Design the sheet that, stacked 105 mm high, forms a three-phase stepper motor's stator and outer wall. All positions are from the shaft's axis.
- The rotor is 65 mm across with 50 teeth; the finished air gap is 0.12 mm. The wound stator's bore is honed, which takes off 0.1 mm a side.
- Six coils, each of 42 turns of 0.95 mm wire, are wound in place by a needle. A slot lies on +x.
- Outline: 110 mm square with 20.5 mm corner recesses, radii 9 inside and 4 at the edges.
- M5 screws pass at (29, 48.5) and its quarter turns.
- 4 mm spring pins sit at (19.5, 50.7) and opposite.
- Insulator pegs of 2.4 mm enter at (0, ±44.5).
- O-rings seal on the end faces at radius 49.75.
- The field alternates at 450 Hz at 540 rpm.
- The stack must hold together before varnishing. Its front sheet is a separate part, slotted through at the interlocks so that nothing stands out of the end face.
- About 1,045,000 a year.

Over a million sheets a year call for a progressive stamping die. The material is 0.5 mm M400-50A, thin enough to limit eddy currents at 450 Hz.

Six poles stand 60° apart, which is 8⅓ rotor teeth, so neighbouring phases are a third of a pitch apart. Each pole is 22 mm wide and ends in eight teeth at 7.05°, parted by round gaps 1.5 mm deep after honing. The honed bore is 65.24 mm: 65 plus twice the air gap. A sheet punched at that size would lack the 0.1 mm a side for honing, and the air gap would end at 0.22 mm instead of 0.12. So the die punches the bore at 65.04 mm. The front sheet comes from the same die and needs the same bore.

The slots reach to radius 45.7 and leave about 9 mm of yoke at the flats, with an unbroken land under the O-ring. A 4.2 mm mouth lets the needle in, and about 4 mm stays free between finished coils.

Eight lanced bridges, 4 × 1.5 mm and raised 0.4 mm, clinch each sheet to the next. Four sit in the ridges and four in the pole roots. The other two poles have the 2.5 mm peg holes. Screws pass through 5.5 mm holes.

CAD program (CadQuery, mm):

```python
"""Stator lamination."""

import math
import cadquery as cq

FRAME = 110
RECESS = 20.5  # along each corner, for the key of the mounting screw
RECESS_R = 9
RIDGE_R = 4
TIE_AT = (29, 48.5)
TIE_HOLE_D = 5.5
SMALL_CORING_AT = (19.5, 50.7)
SHEET = 0.5
LOCK_L, LOCK_W, LOCK_H = 4, 1.5, 0.4  # a lanced bridge, clinched by its flanks under that of the next sheet
ROTOR_D, AIR_GAP = 65, 0.12
GAP_STOCK = 0.1  # a side, honed off the wound stator's bore
BORE_R = ROTOR_D / 2 + AIR_GAP  # as honed
POLES, POLE_W = 6, 22  # a winding slot lies on +x
POLE_PITCH = 360 / POLES
POLE_TEETH, POLE_TOOTH_PITCH = 8, 7.05
TOOTH_GAP, TOOTH_DEPTH = 2.6, 1.5  # round gaps, which leave teeth of 0.36 pitch
SHOE_X, YOKE_R, YOKE_ARC = 36.5, 45.7, 24  # the flat backs of the pole shoes, and the slot's floor
SLOT_CORNER_R, SLOT_MOUTH = 1.3, 4.2
POLE_ROOT_R, RIDGE_LOCK_AT = 44.5, (-27, 49)  # four poles and four ridges have an interlock
PEG_HOLE_D = 2.5  # in the other two poles, for the slot insulators
PIN_D = 4
FRONT_PIN_AT, REAR_PIN_AT = SMALL_CORING_AT, (-SMALL_CORING_AT[0], -SMALL_CORING_AT[1])


def polar(r, angle):
    return (r * math.cos(math.radians(angle)), r * math.sin(math.radians(angle)))


def pinwheel(x, y):
    """A point and its three quarter turns."""
    return [(x, y), (-y, x), (-x, -y), (y, -x)]


def body():
    """The square section with a recess in each corner."""
    ridge_w = FRAME - 2 * RECESS
    return (
        cq.Workplane("XY")
        .rect(FRAME, ridge_w)
        .extrude(SHEET)
        .union(cq.Workplane("XY").rect(ridge_w, FRAME).extrude(SHEET))
        .edges("|Z and (not (<X or >X or <Y or >Y))")
        .fillet(RECESS_R)
        .edges("|Z and (<X or >X or <Y or >Y)")
        .fillet(RIDGE_R)
    )


def slot_corners():
    """Of the winding slot on +x: at the shoe and at the yoke on one side, where the floor's tangents meet, and back."""
    slope, half = math.radians(POLE_PITCH / 2), math.radians(YOKE_ARC / 2)
    apex, floor = POLE_W / 2 / math.sin(slope), YOKE_R / math.cos(half)
    shoe = (SHOE_X, (SHOE_X - apex) * math.tan(slope))
    wide = (floor - apex) / (1 / math.tan(slope) + math.tan(half))
    yoke = (floor - wide * math.tan(half), wide)
    return [(shoe[0], -shoe[1]), (yoke[0], -yoke[1]), (floor, 0), yoke, shoe]


def winding_slot():
    """The winding slot on +x, between two poles."""
    return (
        cq.Workplane("XY")
        .polyline(slot_corners())
        .close()
        .extrude(SHEET)
        .edges("|Z and >X")
        .fillet(YOKE_R)
        .edges("|Z and (<X or <Y or >Y)")
        .fillet(SLOT_CORNER_R)
    )


def stator_gaps():
    """Centres of the gaps between the teeth of all poles."""
    return [polar(BORE_R + TOOTH_DEPTH - TOOTH_GAP / 2, (pole + 0.5) * POLE_PITCH + (k - (POLE_TEETH - 2) / 2) * POLE_TOOTH_PITCH)
            for pole in range(POLES) for k in range(POLE_TEETH - 1)]


PEG_HOLES = [(0, POLE_ROOT_R), (0, -POLE_ROOT_R)]
STATOR_LOCKS = [*zip(pinwheel(*RIDGE_LOCK_AT), (0, 90, 180, 270)),
                *[(polar(POLE_ROOT_R, half + side * POLE_PITCH / 2), 0) for half in (0, 180) for side in (-1, 1)]]


def stator_blank():
    blank = body().cut(cq.Workplane("XY").circle(BORE_R - GAP_STOCK).extrude(SHEET))
    slot = winding_slot()
    for pole in range(POLES):
        blank = blank.cut(slot.rotate((0, 0, 0), (0, 0, 1), pole * POLE_PITCH))
    mouths = (
        cq.Workplane("XY")
        .polarArray(BORE_R, 0, 360, POLES)
        .rect(YOKE_R - BORE_R, SLOT_MOUTH)
        .extrude(SHEET)
    )
    gaps = cq.Workplane("XY").pushPoints(stator_gaps()).circle(TOOTH_GAP / 2).extrude(SHEET)
    holes = (
        cq.Workplane("XY")
        .pushPoints(pinwheel(*TIE_AT))
        .circle(TIE_HOLE_D / 2)
        .extrude(SHEET)
        .pushPoints([FRONT_PIN_AT, REAR_PIN_AT])
        .circle(PIN_D / 2)
        .extrude(SHEET)
        .pushPoints(PEG_HOLES)
        .circle(PEG_HOLE_D / 2)
        .extrude(SHEET)
    )
    return blank.cut(mouths).cut(gaps).cut(holes)


foot, top = LOCK_L / 2, LOCK_L / 2 - LOCK_H
bridge = (
    cq.Workplane("XZ")
    .polyline([(-foot, 0), (foot, 0), (top, LOCK_H), (-top, LOCK_H)])
    .close()
    .extrude(LOCK_W / 2, both=True)
)

sheet = stator_blank()
for (x, y), angle in STATOR_LOCKS:
    lock = bridge.rotate((0, 0, 0), (0, 0, 1), angle).translate((x, y, 0))
    sheet = sheet.cut(lock).union(lock.translate((0, 0, SHEET)))

result = sheet
```
